Design the forearm that joins a robot's elbow to its wrist. Axis J4 is x, forward −x, and J3 lies at x = 0; mm.
- J4 output: face x = −106, Ø58, eight M4 on Ø44, Ø3 dowel at z = 22; screws driven from the front. Cables pass through its middle, in a sleeve whose collar, Ø31.9, stands 2 mm proud of the face. Seal sleeve: bore 78, x = −111 to −103.5.
- J5 crosses at x = −339. The wrist is 77 wide and swings R63.4 behind J5. Hubs bear at y = ±45: pilot Ø51, M3 on Ø58, eight at −y, four at +y; Ø3 dowel at (x, z) = (−310, 0), −y only.
- J5 motor: 40 square, x = −234, y = −35 to 60; plate screws M3 at ±12, ±28 round it.
- Side covers: y = ±49; M3 at (x, z) = (−376.5, 0), (−288, ±45.5), (−166, ±39.5).
- Port plate: 66 × 40, x = −206 to −140, z = 53.5; M3 at x = −201.5 and −144.5, y = ±16.
- Cable plate posts: M4 at (−202, −19), (−202, −30), y = −28. Cable clip: M3 at (−290, −12.5), y = 49.
- Width under 140.
- Crash bending at the root: 850 Nm. Splashes; 400 a year.

The forearm is a fork at one end and a bolted drum at the other, hollow between. I sand-cast it in A356-T6 with 5 mm walls and mill the faces.

The root wall is 12 mm thick and takes the J4 screws. They sit deep inside, so the fork's crotch has a Ø63 hole for the driver, closed later by a plug. Behind that wall a short spigot is turned to Ø78 and carries the seal's sleeve.

The prongs are faced inside at y = ±40, 1.5 mm from the wrist, and are 5 mm thick at the hubs. Large side windows open the motor space. The bending then runs in the top and bottom walls: where the port opening leaves 68 × 5 mm on top, 850,000 / (340 × 100) = 25 MPa, far below the metal's 165 MPa yield.

A web across the inside carries the motor plate's pads and the cable posts. The casting is about 122 mm wide.

CAD program (build123d, mm):

```python
"""Forearm."""

import math
from functools import cache
from typing import NamedTuple
from build123d import *

J4_RISE = 25  # J4 above J3
J5_X = -339  # wrist centre, ahead of J3
WALL = 6
SEAM = 1  # between links that turn on each other
FORK_GAP = 1.5  # between the end of a link and the cheek beside it, which are both faced
LEAD_IN = 0.5
MARK_LENGTH, MARK_WIDTH, MARK_DEPTH = 11, 1.5, 0.5  # index marks
SHORT_MARK = 7  # that of J5, on top of the prong at +y
NOSE_X = -110
NOSE_R = 60
WRIST_HALF = 38.5
FORE_IN, FORE_LAND, FORE_OUT, FORE_TIP_R = WRIST_HALF + FORK_GAP, 49, 63.5, 46
FORE_ROOT, FORE_COVER_END, CROTCH_X = NOSE_X - SEAM, -152, -265
FORE_ROWS = [(FORE_ROOT, NOSE_R, NOSE_R, 59.5), (-125, NOSE_R, 59.5, 56), (-150, 61, 57, 47), (-175, 62, 55, 34), (-220, FORE_OUT, 55, 21),
             (-272, FORE_OUT, 54.5, 13), (-292, FORE_OUT, 52.5, 12), (J5_X, FORE_OUT, FORE_TIP_R, 12)]  # x, half width, half height, corner


class Motor(NamedTuple):
    """A flanged AC servo motor; the shaft points along +z from the flange face, the sockets or leads are on the +x side."""
    name: str
    frame: float
    flange: float
    pilot: tuple  # diameter, height
    bolts: tuple  # circle, count, thread
    shaft: tuple  # diameter, length
    lengths: tuple  # stator, brake, encoder
    grams: tuple  # stator, rotor, brake, encoder
    watts: int
    outlets: int  # of its two plugs: 1 if they look apart, -1 if toward each other; 0 for flying leads


class Reducer(NamedTuple):
    """A strain-wave unit with its crossed-roller bearing; z = 0 is the seat of its flange, the output faces +z."""
    size: int
    ratio: int
    flange: tuple  # diameter, thickness
    bolts: tuple  # circle, count, thread
    body: tuple  # diameter, top
    pilot: tuple  # diameter, depth behind the seat
    output: tuple  # diameter, back of its disc, face
    out_bolts: tuple  # circle, count, thread
    dowel: tuple  # radius, diameter
    cup: float  # diameter of the flexspline
    hub: tuple  # wave generator: bore, diameter
    centre: float  # hole in the output
    grams: tuple  # housing, output, wave generator
    tail: float = 0  # a hollow input shaft reaches so far behind the seat
    rear: tuple = ((), 0)  # tapped holes in the rear face, thread
    recess: tuple = (0, 0)  # in the rear face: diameter, depth
    ring: float = 0  # bore of the O-ring in the face that closes the grease
    web: tuple = ()  # across the wave generator's bore: z of the shaft's end, z of the screw's seat


class Belt(NamedTuple):
    """An HTD stage of 1:1."""
    pitch: int
    teeth: int
    length: int
    width: int
    wheel: tuple  # width of a pulley, thickness of its flange
    set_screw: tuple


MOTOR_40 = Motor("Motor 40", 40, 5, (30, 2.5), (46, 2, 4), (8, 25), (54, 21, 20), (300, 90, 130, 55), 100, -1)
J4_SPACERS = [(x, y) for x in (-14, 14) for y in (-24, 24)]
J4_GEAR = Reducer(17, 80, (80, 10), (74, 8, 3), (80, 10), (66, 10), (58, 7, 22), (44, 8, 4), (22, 3), 45, (21, 26), 26.1, (340, 250, 110), 25, (J4_SPACERS, 3))
J4_BELT = Belt(3, 40, 231, 6, (9.4, 1.2), (3, 4))
J5_BELT = J4_BELT._replace(length=330)
PITCH = {2.5: 0.45, 3: 0.5, 4: 0.7, 5: 0.8, 6: 1, 7: 1, 8: 1.25, 12: 1}  # M12 is fine
CLEAR = {2.5: 2.9, 3: 3.4, 4: 4.5, 5: 5.5, 6: 6.6, 8: 9}
HEAD = {2.5: (4.5, 2), 3: (5.5, 2.5), 4: (7, 3), 5: (8.5, 4), 6: (10, 5), 8: (13, 6)}  # ISO 4762: head, key
DOWELS = {3: 8, 5: 12}  # diameter: length
DOWEL_FLOAT = 1  # the pilot centres a link on a reducer's output and the dowel only sets its angle, so the dowel's slot is this much longer along the radius
SLIP = 0.03
TIGHT = 0.01


def centres(belt):
    return (belt.length - belt.teeth * belt.pitch) / 2


class Bearing(NamedTuple):
    name: str
    bore: float
    outside: float
    width: float
    grams: int
    clearance: str = "C3"


class Hub(NamedTuple):
    """What passes through a cheek or prong on a lateral axis; distances count from the middle plane."""
    land: float  # where the drive flange and the journal bear
    flange: tuple  # diameter, thickness
    pilot: tuple  # diameter, length
    bolts: tuple  # circle, thread, count on the driven side, count on the journal
    bearing: Bearing
    bearing_y: float
    fits: tuple  # on the diameter at 20 C: grip of the link on the outer ring, play of the journal in the inner ring
    seal: tuple  # of the journal: shaft, outside, width
    bore: float  # way for the harness
    sleeve: tuple = ()  # turns with the link and lines that way: diameter of its flange, its end


J5_HUB = Hub(45, (66, 3), (51, 4), (58, 3, 8, 4), Bearing("6807", 35, 47, 7, 29, "C4"), 27, (0.03, 0.03), (38, 50, 4), 28, (44, 52.5))
J4_SEAL = (80, 100, 8)
J4_TRACK = (J4_SEAL[0] - 2, J4_SEAL[0], 7.5)
J4_SEAT = -84
J4_OUT = J4_SEAT - J4_GEAR.output[2]
OUTPUT_WALL, OUTPUT_PILOT = 12, 3  # of the links that stand on J1 and J4
PLATE_SPACER = (4, 35, 7)
J5_MOTOR_Y = 35
J5_MOTOR_X = J5_X + centres(J5_BELT)
J5_PLATE_SCREWS = [(x, z) for x in (-12, 12) for z in (-28, 28)]
FORE_TIE_Y, FORE_TIE_SCREWS = 7, [(-202, -19), (-202, -30)]
CLIP_SCREW = (-290, -12.5)
FORE_WALL = 5
FORE_WINDOW = [(-180, -14, 22), (-180, 14, 22), (-275, 18, 22), (J5_X, 0, 33.5), (-275, -18, 22)]
CROTCH_HOLE = 63  # the driver passes through it to the J4 screws
COVER_BOSS = 8
FORE_SCREWS = {56: [(J5_X - 37.5, 0), (-288, -45.5), (-288, 45.5)], 52: [(-166, -39.5), (-166, 39.5)]}  # by seat
PORT_Z = 53.5
PORT_PLATE = (-206, -140, 20)
PORT_WINDOW = (-197, -147, 15)
PORT_SCREWS = [(x, y) for x in (-201.5, -144.5) for y in (-16, 16)]
FAR = 500


def polar(r, angle):
    return r * math.cos(math.radians(angle)), r * math.sin(math.radians(angle))


def side(y):
    """The x-z plane at y."""
    return Plane.XZ.offset(-y)


def block(x0, x1, y0, y1, z0, z1):
    return Solid.make_box(abs(x1 - x0), abs(y1 - y0), abs(z1 - z0), Plane((min(x0, x1), min(y0, y1), min(z0, z1))))


def rod(r, start, end):
    way = Vector(end) - Vector(start)
    return Solid.make_cylinder(r, way.length, Plane(start, z_dir=way))


def rod_y(r, y0, y1, x=0, z=0):
    return rod(r, (x, y0, z), (x, y1, z))


def section(*points):
    """A half section (radius, z), to be revolved about z."""
    return Face(Wire.make_polygon([(r, 0, z) for r, z in points]))


def wrap(circles, inset=0):
    """The arcs (start, middle, end, radius) of an outline; straight tangents join them."""
    circles = [(Vector(x, y), r - inset) for x, y, r in circles]
    normals = []
    for (a, ra), (b, rb) in zip(circles, circles[1:] + circles[:1]):
        normals.append(math.degrees(math.atan2((b - a).Y, (b - a).X) - math.acos((ra - rb) / (b - a).length)))
    arcs = []
    for (centre, r), first, last in zip(circles, normals[-1:] + normals, normals):
        sweep = (last - first) % 360 if r > 0 else -((first - last) % 360)
        arcs.append((*(centre + Vector(polar(r, first + sweep * k)) for k in (0, 0.5, 1)), r))
    return arcs


def outline(circles, inset=0, plane=Plane.XY):
    arcs, edges = wrap(circles, inset), []
    for (start, middle, end, _), following in zip(arcs, arcs[1:] + arcs[:1]):
        edges += [Edge.make_three_point_arc(start, middle, end), Edge.make_line(end, following[0])]
    return plane * Face(Wire(edges))


def oblong(x0, x1, y0, y1, r):
    return [(x1 - r, y0 + r, r), (x1 - r, y1 - r, r), (x0 + r, y1 - r, r), (x0 + r, y0 + r, r)]


def prism(circles, y0, y1, inset=0):
    """A side outline drawn from y0 to y1."""
    return Solid.extrude(outline(circles, inset, side(y0)), (0, y1 - y0, 0))


def even(rows, count):
    """Rows at even steps on curves that never overshoot the given ones, for a fair loft."""
    steps = [math.hypot(b[0] - a[0], max(abs(v - u) for u, v in zip(a[1:], b[1:]))) for a, b in zip(rows, rows[1:])]
    rates = [[(v - u) / h for u, v in zip(a, b)] for a, b, h in zip(rows, rows[1:], steps)]
    slopes = [rates[0], *([2 * p * q / (p + q) if p * q > 0 else 0 for p, q in zip(a, b)] for a, b in zip(rates, rates[1:])), rates[-1]]
    out = []
    for i in range(count):
        s, k = i * sum(steps) / (count - 1), 0
        while k < len(steps) - 1 and s > steps[k]:
            s, k = s - steps[k], k + 1
        t, h = s / steps[k], steps[k]
        out.append([(1 + 2 * t) * (1 - t) ** 2 * a + t * (1 - t) ** 2 * h * p + t * t * (3 - 2 * t) * b + t * t * (t - 1) * h * q
                    for a, b, p, q in zip(rows[k], rows[k + 1], slopes[k], slopes[k + 1])])
    return out


def edges_where(part, test):
    """The edges that pass a test at their ends and in the middle."""
    return part.edges().filter_by(lambda e: all(test(e @ t) for t in (0, 0.3, 0.5, 1)))


def near(a, b):
    return abs(a - b) < 0.02


def fore_section(x, half, high, r, inset=0):
    return outline(oblong(-half, half, -high, high, r), inset, Plane.YZ.offset(x))


@cache
def fore_skin(inset=0):
    """Casting and covers in one, before the fork is opened."""
    with BuildPart() as skin:
        add(Solid.make_loft([fore_section(*row, inset).outer_wire() for row in even(FORE_ROWS, 22)]))
        upper = fore_section(*FORE_ROWS[-1], inset) & block(-FAR, FAR, -FAR, FAR, 0, FAR)
        revolve(upper.faces(), Axis((J5_X, 0, 0), (0, -1, 0)), 180)
    return skin.part


def fore_fork(grow=0):
    return Solid.extrude(outline(oblong(-FAR, CROTCH_X, -FORE_IN, FORE_IN, 5), -grow, Plane.XY.offset(-100)), (0, 0, 200))


class Cut(NamedTuple):
    """Holes of one size. kind: drill, tap, ream, sink (90 degrees), spot (flat floor), slot (for a dowel, along x) or bore (a fit, with a lead-in). Each place's z points out of the metal."""
    kind: str
    places: list
    d: float
    depth: float
    name: str
    above: float = 0  # the cutter also clears so far above the place


def frame(origin, z_dir, x_dir=(1, 0, 0)):
    return Location(Plane(origin, x_dir=x_dir, z_dir=z_dir))


FLIP = Rot(180, 0, 0)
CENTRE = [(0, 0)]


def ring(circle, count, start=None):
    """A bolt circle; unless told otherwise it straddles the x axis."""
    return [polar(circle / 2, (180 / count if start is None else start) + k * 360 / count) for k in range(count)]


def on(base, points, z=0, flip=False):
    return [base * Pos(x, y, z) * (FLIP if flip else Location()) for x, y in points]


def lateral(y, points, inward=False):
    """Places (x, z) on a side face, looking away from the middle plane."""
    return [frame((x, y, z), (0, math.copysign(1, y) * (-1 if inward else 1), 0)) for x, z in points]


def axial(x, points, way=1):
    """Places (y, z) on a face across x."""
    return [frame((x, y, z), (way, 0, 0), (0, 1, 0)) for y, z in points]


def level(z, points, flip=False):
    return on(Location(), points, z, flip)


def around(x, z, points):
    return [(x + a, z + b) for a, b in points]


def pilot_hole(cut):
    """Diameter and depth of the drill that goes first."""
    if cut.kind == "tap":
        return round(cut.d - PITCH[cut.d], 1), cut.depth + 3 * PITCH[cut.d]
    return (round(cut.d - 0.2, 1), cut.depth + 1) if cut.kind == "ream" else (cut.d, cut.depth)


def slot_floor(cut):
    return outline([(sign * DOWEL_FLOAT / 2, 0, cut.d / 2) for sign in (-1, 1)], 0, Plane.XY.offset(-cut.depth))


def cutter(cut):
    r, top = cut.d / 2, cut.above + 0.01 * (cut.kind != "bore")
    if cut.kind == "slot":
        return Solid.extrude(slot_floor(cut), (0, 0, cut.depth + top))
    if cut.kind == "spot":
        points = [(r, top), (r, -cut.depth), (0, -cut.depth)]
    elif cut.kind == "sink":
        points = [(r + top, top), (0, -r)]
    elif cut.kind == "bore":
        points = [(r + LEAD_IN + 0.1, 0.1), (r, -LEAD_IN), (r, -cut.depth), (0, -cut.depth)]
    else:
        d, depth = pilot_hole(cut)
        points = [(r, top), (r, -cut.depth), *([(d / 2, -cut.depth), (d / 2, -depth)] if d < cut.d else []), (0, -depth - 0.3 * d)]
    return Solid.revolve(section((0, points[0][1]), *points), 360, Axis.Z)


def machine(cuts):
    """Takes the features out of the part that is being built."""
    for large in (True, False):
        tools = [place * cutter(cut) for cut in cuts if (cut.d > 25) == large for place in cut.places]
        if tools:
            add(tools, mode=Mode.SUBTRACT)


def index_mark(place, length=MARK_LENGTH):
    """A groove from the seam at the place's origin along its x."""
    return place * block(-2, length, -MARK_WIDTH / 2, MARK_WIDTH / 2, -MARK_DEPTH, 2)


def dowel_point(gear):
    return [(gear.dowel[0], 0)]


def dowel_slot(gear, at, face):
    """It takes the half of the dowel that stands out of a reducer's output."""
    d = gear.dowel[1]
    return Cut("slot", on(at, dowel_point(gear), face, True), d + SLIP, DOWELS[d] / 2 + 0.5, "dowel slot")


def hub_cuts(hub, x, z, sign, inner):
    """Seat of the drive flange (near side) or the journal (far side) in a cheek or prong."""
    y, (circle, thread, driven, idle) = sign * hub.land, hub.bolts
    depth = hub.land - inner + 0.5
    cuts = [Cut("spot", lateral(y, [(x, z)]), hub.flange[0] + 1, 0, "land", 24),
            Cut("bore", lateral(y, [(x, z)]), hub.pilot[0], depth, "pilot bore"),
            Cut("tap", lateral(y, around(x, z, hub_points(hub, sign))), thread, depth, "flange screws")]
    return cuts + [Cut("ream", lateral(y, [(x + circle / 2, z)]), 3 - TIGHT, min(depth, 5.5), "dowel")] * (sign < 0)


def hub_points(hub, sign):
    circle, _, driven, idle = hub.bolts
    return ring(circle, driven) if sign < 0 else ring(circle, idle, 0)


J4_AT = frame((J4_SEAT, 0, J4_RISE), (-1, 0, 0), (0, 0, 1))
J4_FORE = Pos(0, 0, -J4_RISE) * J4_AT


def output_cuts(gear, at, bore):
    """What a link needs to stand on a reducer's output."""
    face, (circle, count, thread) = gear.output[2], gear.out_bolts
    return [Cut("bore", on(at, CENTRE, face - OUTPUT_PILOT, True), gear.output[0], OUTPUT_PILOT, "output pilot"),
            Cut("spot", on(at, CENTRE, face, True), bore[0], bore[1], "seat of the cable sleeve"),
            Cut("drill", on(at, ring(circle, count), face, True), CLEAR[thread], OUTPUT_WALL + 2, "output screws"),
            dowel_slot(gear, at, face),
            Cut("spot", on(at, CENTRE, face + OUTPUT_WALL), circle + HEAD[thread][0] + 1, 0, "screw seat", 4)]


def sleeve_collar(gear):
    return gear.centre + 6, 2


FORE_POINTS = [p for points in FORE_SCREWS.values() for p in points]
FORE_HUB_END = J4_OUT + OUTPUT_PILOT
FORE_CUTS = [
    *output_cuts(J4_GEAR, J4_FORE, sleeve_collar(J4_GEAR)),
    *hub_cuts(J5_HUB, J5_X, 0, -1, FORE_IN),
    *hub_cuts(J5_HUB, J5_X, 0, 1, FORE_IN),
    Cut("spot", lateral(-J5_MOTOR_Y, around(J5_MOTOR_X, 0, J5_PLATE_SCREWS)), 12, 0, "motor plate pads", 3),
    Cut("tap", lateral(-J5_MOTOR_Y, around(J5_MOTOR_X, 0, J5_PLATE_SCREWS)), 3, 7.5, "motor plate screws"),
    Cut("tap", lateral(-FORE_LAND, FORE_POINTS), 3, 6, "cover screws"),
    Cut("tap", lateral(FORE_LAND, FORE_POINTS), 3, 6, "cover screws"),
    Cut("tap", lateral(FORE_LAND, [CLIP_SCREW]), 3, 6, "cable clip"),
    Cut("spot", lateral(FORE_TIE_Y - PLATE_SPACER[1], FORE_TIE_SCREWS, True), 12, 0, "tie plate pads", 3),
    Cut("tap", lateral(FORE_TIE_Y - PLATE_SPACER[1], FORE_TIE_SCREWS, True), 4, 8, "tie plate spacers"),
    Cut("tap", level(PORT_Z, PORT_SCREWS), 3, 7.5, "port plate screws"),
    Cut("spot", axial(CROTCH_X, CENTRE, -1), CROTCH_HOLE, FORE_WALL + 0.5, "seat of the blanking plug"),
]
FORE_MARK = frame((FORE_ROOT, -NOSE_R, 0), (0, -1, 0), (-1, 0, 0))
PRONG_MARK = frame((J5_X, FORE_IN, FORE_TIP_R), (0, 0, 1), (0, 1, 0))


def port_outline(x0, x1, half):
    return oblong(x0, x1, -half, half, 4)


def fore_zone(sign, y, x):
    return block(-FAR, x, sign * y, sign * FAR, -FAR, FAR)


@cache
def fore_body():
    """The casting's outside, with its fork still full."""
    with BuildPart() as body:
        add(fore_skin())
        add([fore_zone(sign, FORE_LAND, FORE_COVER_END + 0.5) for sign in (-1, 1)], mode=Mode.SUBTRACT)
    return body.part


@cache
def fore_room():
    """The forearm's hollow as cast, with its openings."""
    wall_x, web, half = J4_OUT - OUTPUT_WALL, J5_MOTOR_Y - 1, MOTOR_40.frame / 2 + 2
    with BuildPart() as room:
        add(fore_skin(FORE_WALL))
        add(block(CROTCH_X + FORE_WALL, wall_x, -FAR, FAR, -FAR, FAR), mode=Mode.INTERSECT)
        add([fore_zone(sign, FORE_LAND - WALL, FORE_COVER_END + WALL) for sign in (-1, 1)], mode=Mode.SUBTRACT)
        add(block(PORT_PLATE[0] - 2, PORT_PLATE[1] + 2, -PORT_PLATE[2] - 1, PORT_PLATE[2] + 1, PORT_Z - 7, FAR), mode=Mode.SUBTRACT)
        for sign in (-1, 1):
            add(prism(FORE_WINDOW, sign * J5_HUB.land, sign * (FORE_LAND + 8)))
            add(prism(FORE_WINDOW, sign * (FORE_IN - 1), sign * FORE_LAND) & block(CROTCH_X + FORE_WALL, 0, -FAR, FAR, -FAR, FAR))
        for end, top in ((J5_MOTOR_X + half - 4, FAR), (FORE_TIE_SCREWS[0][0] + 7, FORE_TIE_SCREWS[0][1] + 6)):  # web of the motor plate; its lower part runs on under the tie plate
            add(block(CROTCH_X, end, -web, 4.5 - web, -FAR, top), mode=Mode.SUBTRACT)
        add([rod_y(5, -J5_MOTOR_Y - 0.5, FORE_TIE_Y - PLATE_SPACER[1] + 1.5, x, z) for x, z in FORE_TIE_SCREWS], mode=Mode.SUBTRACT)
        add(rod_y(COVER_BOSS / 2, FORE_IN, FORE_LAND + 10, *CLIP_SCREW), mode=Mode.SUBTRACT)
        add([rod_y(5, -J5_MOTOR_Y - 2, 7 - J5_MOTOR_Y, x, z) for x, z in around(J5_MOTOR_X, 0, J5_PLATE_SCREWS)], mode=Mode.SUBTRACT)
        add([rod_y(J5_HUB.flange[0] / 2 + 0.2, sign * FORE_IN, sign * (J5_HUB.land + 1.5), J5_X) for sign in (-1, 1)], mode=Mode.SUBTRACT)
        add(prism(oblong(CROTCH_X + FORE_WALL, J5_MOTOR_X + half, -half, half, 3), -J5_MOTOR_Y - 3, 9 - J5_MOTOR_Y))
        add(rod_y(J5_HUB.pilot[0] / 2 - 2, -FORE_LAND, FORE_LAND, J5_X))
        add(rod(J4_GEAR.out_bolts[0] / 2 + 3.7, (wall_x + 1, 0, 0), (wall_x - 2, 0, 0)), mode=Mode.SUBTRACT)
        add([rod(CROTCH_HOLE / 2 - 2, (CROTCH_X - 2, 0, 0), (CROTCH_X + 8, 0, 0)), rod(J4_GEAR.hub[0] / 2 + 1, (wall_x - 4, 0, 0), (FORE_HUB_END + 8, 0, 0))])
        extrude(outline(port_outline(*PORT_WINDOW), 0, Plane.XY.offset(PORT_Z - 10)), 20, dir=(0, 0, 1))
    return room.part


with BuildPart() as forearm:
    add(fore_body())
    add(rod(J4_TRACK[0] / 2, (FORE_ROOT, 0, 0), (FORE_HUB_END, 0, 0)))
    chamfer(edges_where(forearm.part, lambda p: near(p.X, FORE_HUB_END)), LEAD_IN)
    add(fore_fork(), mode=Mode.SUBTRACT)
    add(fore_room(), mode=Mode.SUBTRACT)
    extrude(outline(port_outline(*PORT_PLATE), -0.5, Plane.XY.offset(PORT_Z)), 10, dir=(0, 0, 1), mode=Mode.SUBTRACT)
    machine(FORE_CUTS)
    add([index_mark(FORE_MARK), index_mark(PRONG_MARK, SHORT_MARK)], mode=Mode.SUBTRACT)

result = forearm.part
```
